Please design the door over a patch bay of a wall-mounted steel box. The same door must serve left and right, 4,000 a year in all. All sizes run from the hinge pin's axis at mid-height.

The pin is 3 mm and vertical. On it the box has six knuckles, 24.1 long and 5.9 across, the first centred at -136.2 mm and the others every 49.5 mm upward. That is the right side; on the left the row is turned end for end, from +136.2 mm downward. The box's top and bottom walls have their outer faces at ±151 and their front edges 1.15 mm ahead of the axis. Rubber grommets in them reach ±153 and stand 2.75 mm ahead of the axis; the shut door should squeeze them by 1 mm.

A latch knob sits at mid-height, 135.3 mm from the axis. It has an 8 mm journal and two opposite keys, 2 mm wide and reaching 6.4 mm radius. The door must let it turn 90° and stop it at both ends, against 0.8 N m. The neighbouring door begins at 154.75 mm.

Expect a 50 N tug at the knob. Dry indoor air; falling dust should stay out.

A flat panel with hinges curled from its own edge needs no bought hinge. I use 1.2 mm DC01, laser cut, curled, folded and powder coated.

Six knuckles fill the spaces between the box's six, with 0.7 mm gaps. Their bore is 3.5 mm, so 0.34 mm of play is left around the pin after coating. The curl puts the panel's inner face 1.75 mm ahead of the axis. That squeezes the grommets by 1 mm and clears the wall edges by 0.6.

The panel ends at 152.75 mm, 2 mm short of the next door. It is 312 mm high, with 13 mm flanges above and below. These lap the walls against dust, stiffen the sheet and pass 1.8 mm outside the grommets.

The latch hole is 8.6 mm with two opposite sectors of 7 mm radius. Their ends stop the keys after a quarter turn, so no separate stop is needed. Turned end for end, the door fits the other side.

The part in CadQuery (millimetres):

```python
"""Side door. x runs from the hinge to the free edge, z from the outer face inward."""

import cadquery as cq

W = 565
H = 302
T = 1.2
R = 1.2
BEND = T + R
SPAN = H - 2 * BEND  # length of the side walls and their hinges
CORNER = 3
CURL_R = 1.75
CURL = 290
KNUCKLE_GAP = 0.7
NOTCH = 3.6  # from the pin's axis to the sheet's edge between knuckles
AXIS_X = W / 2 + CURL_R
CENTRE_W, DOOR_GAP, DOOR_LAP, DOOR_FLANGE = 259, 2, 5, 13
SIDE_W, SIDE_H = AXIS_X - CENTRE_W / 2 - DOOR_GAP, H + 2 * DOOR_LAP
SIDE_PITCH = SPAN / 12
SIDE_KNUCKLES = [(5.5 - 2 * i) * SIDE_PITCH for i in range(6)], SIDE_PITCH - KNUCKLE_GAP
DIVIDER_X = 135
LATCH_BACK = 14
DOOR_HOLE = 8.6
KEY_W = 2
SECTOR_R = 7
SIDE_LATCH = AXIS_X - DIVIDER_X - LATCH_BACK


def channel(width, height, bottom, radius):
    """Block along x from the notch to the free edge, with its two lower edges rounded."""
    return (
        cq.Workplane("YZ", origin=(NOTCH, 0, bottom))
        .rect(width, height, centered=(True, False))
        .extrude(SIDE_W - NOTCH)
        .edges("|X and <Z")
        .fillet(radius)
    )


def knuckles(places, length):
    """Tongues that leave a sheet's edge at x = NOTCH and curl round a pin along y."""
    curls = (
        cq.Workplane("YZ")
        .pushPoints([(y, T / 2) for y in places])
        .rect(length, T)
        .revolve(CURL, (0, T + CURL_R), (1, T + CURL_R))
    )
    tongues = (
        cq.Workplane("XY")
        .pushPoints([(0, y) for y in places])
        .box(NOTCH, length, T, centered=(False, True, False))
    )
    return tongues.union(curls)


def latch_hole():
    """The knob's bearing, with two sectors whose ends stop its keys."""
    sector = (
        cq.Workplane("XY")
        .box(2 * SECTOR_R, 2 * SECTOR_R, T, centered=False)
        .translate((-KEY_W / 2, -KEY_W / 2, 0))
    )
    return (
        sector.union(sector.rotate((0, 0, 0), (0, 0, 1), 180))
        .intersect(cq.Workplane("XY").circle(SECTOR_R).extrude(T))
        .union(cq.Workplane("XY").circle(DOOR_HOLE / 2).extrude(T))
    )


door = (
    channel(SIDE_H, DOOR_FLANGE, 0, BEND)
    .cut(channel(SIDE_H - 2 * T, DOOR_FLANGE, T, R))
    .edges("|Y")
    .edges(">Z")
    .fillet(CORNER)
    .union(knuckles(*SIDE_KNUCKLES))
    .cut(latch_hole().translate((SIDE_LATCH, 0, 0)))
)

result = door
```
